- A strap holds the patient's thigh to a powered leg; this part ties one end of it to the leg.
- Datum: an M4 thread 188 mm from the hip, in a flat bevelled face of the aluminium link. It is one of a row of 20, 7 mm deep at 8 mm pitch; 12 more lie toward the hip and 7 toward the knee. y runs along the row, x toward the link's outer edge.
- The face is flat from x = −10 to +13.9 and ends there.
- Strap: 50 mm webbing, 2 mm thick, with a sewn loop that is 7.4 mm wide inside. It should be free to shift some 10 mm either way along the leg.
- Pull: mostly square to the face. The hip drive's 91 N·m peak at 188 mm from the hip makes 484 N, shared by the strap's two ends: about 250 N here.
- Sweat, disinfectant and bare fingers.
- 200 a year.

The loop has to go round a bar that stands clear of the link, so the plate overhangs the bevel's edge by 12 mm. Its slot begins at x = 14.3, just past the edge, and the webbing can pass behind. The slot is 75 mm long for a 50 mm strap, which gives the wanted shift.

The bar left outside the slot is 6.7 mm wide, and with 3 mm thickness it just fits the loop. A pull of 250 N square to the plate bends it with about 2,000 N·mm on 10 mm³: 200 MPa, or about 212 with the strap at one end of the slot. That is just at the 210 MPa at which 304 yields, and only at the drive's peak. The strips beside the slot's ends are only 4.5 mm wide, and the bar's end moment twists them. With the strap at one end, up to 2,130 N·mm on 9.4 mm³ is 227 MPa of shear; with 144 MPa of their own bending that equals about 420 MPa, twice the yield. So in soft 304 the part as drawn yields there at the drive's peak. Before it is made, the sheet must be changed to quarter-hard 304, which yields at 515 MPa or more; a pull test must still settle it. At 2 mm the bar would be near 450 MPa and the strips near 900, so 3 mm is the least I can use.

Five M4 screws, 16 mm apart, use every second thread from y = −32 to +32. The 34 × 84 mm plate is laser-cut and tumbled smooth for skin and webbing; stainless needs no coating that a strap could rub off.

CAD program (build123d, mm):

```python
"""Strap anchor."""

from build123d import *

CUFF_EDGE = 8
ANCHOR_T = 3
ANCHOR_BAR = 23
ANCHOR_SCREWS = (-32, -16, 0, 16, 32)
METRIC = {3: (0.5, 3.4, 5.5, 2.5), 4: (0.7, 4.5, 7, 3), 5: (0.8, 5.5, 8.5, 4), 6: (1, 6.6, 10, 5), 8: (1.25, 9, 13, 6), 10: (1.5, 11, 16, 8)}
Z = Vector(0, 0, 1)
CUT = Mode.SUBTRACT


def spot(origin, way, along=None):
    """A place on a face: its z points out of the face."""
    return Location(Plane(origin=origin, x_dir=along, z_dir=way)) if along else Location(Plane(origin=origin, z_dir=way))


def on_top(points, z):
    return [spot((x, y, z), Z) for x, y in points]


def drill(spots, d, depth):
    with Locations(*spots):
        Cylinder(d / 2, depth, align=(Align.CENTER, Align.CENTER, Align.MAX), mode=CUT)


def clear(spots, m, depth, sink=0):
    """A clearance hole, counterbored for a cap head if sink is given."""
    drill(spots, METRIC[m][1], depth)
    if sink:
        drill(spots, METRIC[m][2] + 1, sink)


def rounded(x, y, r):
    """A rectangle between two x and two y, with round corners."""
    with BuildSketch() as sketch, Locations((sum(x) / 2, sum(y) / 2)):
        RectangleRounded(abs(x[1] - x[0]), abs(y[1] - y[0]), r)
    return sketch.sketch


def slot(a, b, width):
    """A slot with its end centres at a and b."""
    with BuildSketch() as sketch:
        SlotCenterPoint(((a[0] + b[0]) / 2, (a[1] + b[1]) / 2), b, width)
    return sketch.sketch


def prism(outline, start, end, plane=Plane.XY, mode=Mode.ADD):
    extrude(plane.offset(start) * outline, end - start, dir=plane.z_dir, mode=mode)


with BuildPart() as anchor:
    prism(rounded((-CUFF_EDGE, ANCHOR_BAR + 3), (-42, 42), 4), 0, ANCHOR_T)
    prism(slot((ANCHOR_BAR - 6.2, -35), (ANCHOR_BAR - 6.2, 35), 5), 0, ANCHOR_T, mode=CUT)
    clear(on_top([(0, y) for y in ANCHOR_SCREWS], ANCHOR_T), 4, ANCHOR_T)

result = anchor.part
```
